The moving block of a small slide links a ball nut, a guide runner and the user's fixture. Origin: on the screw's axis above the runner's centre; x along the screw, z up.

- Runner: top at z = −6.8, 20 mm wide, one side located at y = −10. Four M3 threads, 3 mm deep, at x = ±5, y = ±7.5. Its end screws reach x = ±15.25.
- Screw: 6 mm, passes right through.
- Nut, entering from +x: body 12 mm across and 8.5 long; flange 24 wide, 16 high; four M3 holes on an 18 mm circle, 30° above and below horizontal. Its screws reach 4.5 mm past the flange. The screw, not the block, must centre it.
- Fixture on top: M3 screws at x = ±12, y = ±9; 3 mm pins at (−12, 3.5) and (12, −3.5).
- Load: 3 kg on top, 170 N along the screw.
- Room: y = ±13, top at z = 18 or lower.

Everything crowds round the nut. Its seat is 9 mm deep and stops at x = 7, just short of the runner screws' holes, which begin at x = 6.7. Beyond it the bore narrows to 8 mm for the screw. The seat is 12.2 mm across, so the nut can follow the screw's centre.

The flange hangs 1.2 mm below the runner's top. A block 32 mm long holds it at x = 16, 0.75 mm clear of the runner's end screws.

The load face lies at z = 11.5. M3 x 18 low-head screws sit in 2.8 mm counterbores and enter the runner by 2.5 of its 3 mm. The fixture's threads stop at 4 mm, because their core holes end 0.7 mm above the nut's upper threads.

6061-T6 is milled from three sides and anodised. The saddle comes first, as datum. It is 20.3 mm wide, with its free 0.3 mm on the far side of the runner. Only 0.7 mm of metal remains under the nut's seat, and 0.4 mm at its chamfered mouth.

The model, in OpenSCAD:

```openscad
// Carriage. The origin lies on the screw's axis, x along it.

$fn = 96;
eps = 0.01;

LEAD_IN = 0.3;
REAM_SHORT = 0.6;
M3 = 3;
PITCH_M3 = 0.5;
CLEAR_M3 = 3.4;
SCREW_L = 18;
DATUM_GAP = 0.3;  // rail and runner are pushed against the near flank of their seats; this is free on the far side
RUNNER_W = 20;
RUNNER_THREAD = 3;
RUNNER_HOLES = [for (x = [-5, 5], y = [-7.5, 7.5]) [x, y]];
NUT_D = 12;
FLANGE_PCD = 18;
FLANGE_HOLES = [for (a = [30, 150, 210, 330]) polar(FLANGE_PCD / 2, a)];
// up and down from the screw
CARRIAGE_L = 32;
CARRIAGE_W = 25;
CARRIAGE_UP = 11.5;
CARRIAGE_DOWN = 8;
SADDLE = 6.8;  // from the screw down to the runner's top
SADDLE_W = RUNNER_W + DATUM_GAP;
NUT_SEAT = 9;
SCREW_PASS_D = 8;
NUT_SEAT_D = NUT_D + 0.2;  // the screw centres the nut, and this play takes up the heights of guide and carriage
CARRIAGE_SCREW_ENTRY = RUNNER_THREAD - 0.5;  // 2.95 with the longest screw (+0.35) and the shortest grip (-0.1)
CARRIAGE_CBORE_D = 6.5;
CARRIAGE_CBORE = CARRIAGE_UP + SADDLE + CARRIAGE_SCREW_ENTRY - SCREW_L;
LOAD_HOLES = [for (x = [-12, 12], y = [-9, 9]) [x, y]];
LOAD_DOWELS = [[-12, 3.5], [12, -3.5]];
LOAD_DOWEL_D = 3;
LOAD_THREAD = 4;
LOAD_DOWEL_DEPTH = 3.5;
FLANGE_THREAD = 6;

function polar(r, angle) = [r * cos(angle), r * sin(angle)];

// Depth of the tap drill's full diameter under a blind thread.
function drill_depth(pitch, thread) = thread + 1.6 * pitch;

function ream_drill(d) = d - 0.2;

// A bore from z = 0 downward, with a chamfer at its mouth.
module hole(d, depth, lead_in = 0) {
    translate([0, 0, -depth])
        cylinder(d = d, h = depth + eps);
    if (lead_in > 0)
        translate([0, 0, -lead_in])
            cylinder(r1 = d / 2, r2 = d / 2 + lead_in + eps, h = lead_in + eps);
}

// A blind thread from z = 0 downward, and the core hole under it.
module tapped(d, pitch, thread) {
    hole(d, thread);
    hole(d - pitch, drill_depth(pitch, thread));
}

// A blind dowel hole from z = 0 downward, and the drilled hole under it.
module reamed(d, depth) {
    hole(d, depth, LEAD_IN);
    hole(ream_drill(d), depth + REAM_SHORT);
}

// Cross-section with the saddle, x across the carriage and y up.
module profile() {
    side = CARRIAGE_W / 2;
    near = (DATUM_GAP - SADDLE_W) / 2;
    far = (DATUM_GAP + SADDLE_W) / 2;
    c = LEAD_IN;
    polygon([
        [-side, CARRIAGE_UP],
        [-side, -CARRIAGE_DOWN + c],
        [-side + c, -CARRIAGE_DOWN],
        [near - c, -CARRIAGE_DOWN],
        [near, -CARRIAGE_DOWN + c],
        [near, -SADDLE],
        [far, -SADDLE],
        [far, -CARRIAGE_DOWN + c],
        [far + c, -CARRIAGE_DOWN],
        [side - c, -CARRIAGE_DOWN],
        [side, -CARRIAGE_DOWN + c],
        [side, CARRIAGE_UP]
    ]);
}

module carriage() {
    difference() {
        rotate([90, 0, 90])
            linear_extrude(height = CARRIAGE_L, center = true)
                profile();

        translate([0, 0, CARRIAGE_UP]) {
            for (p = RUNNER_HOLES)  // MGN9C pattern, 10 x 15
                translate(p) {
                    hole(CLEAR_M3, CARRIAGE_UP + CARRIAGE_DOWN + eps);
                    hole(CARRIAGE_CBORE_D, CARRIAGE_CBORE);
                }
            for (p = LOAD_HOLES)
                translate(p) tapped(M3, PITCH_M3, LOAD_THREAD);
            for (p = LOAD_DOWELS)
                translate(p) reamed(LOAD_DOWEL_D, LOAD_DOWEL_DEPTH);
        }

        // 0602 nut: body 12, four M3 on an 18 circle
        translate([CARRIAGE_L / 2, 0, 0])
            rotate([90, 0, 90]) {
                hole(SCREW_PASS_D, CARRIAGE_L + eps);
                hole(NUT_SEAT_D, NUT_SEAT, LEAD_IN);
                for (p = FLANGE_HOLES)
                    translate(p) tapped(M3, PITCH_M3, FLANGE_THREAD);
            }
    }
}

carriage();
```
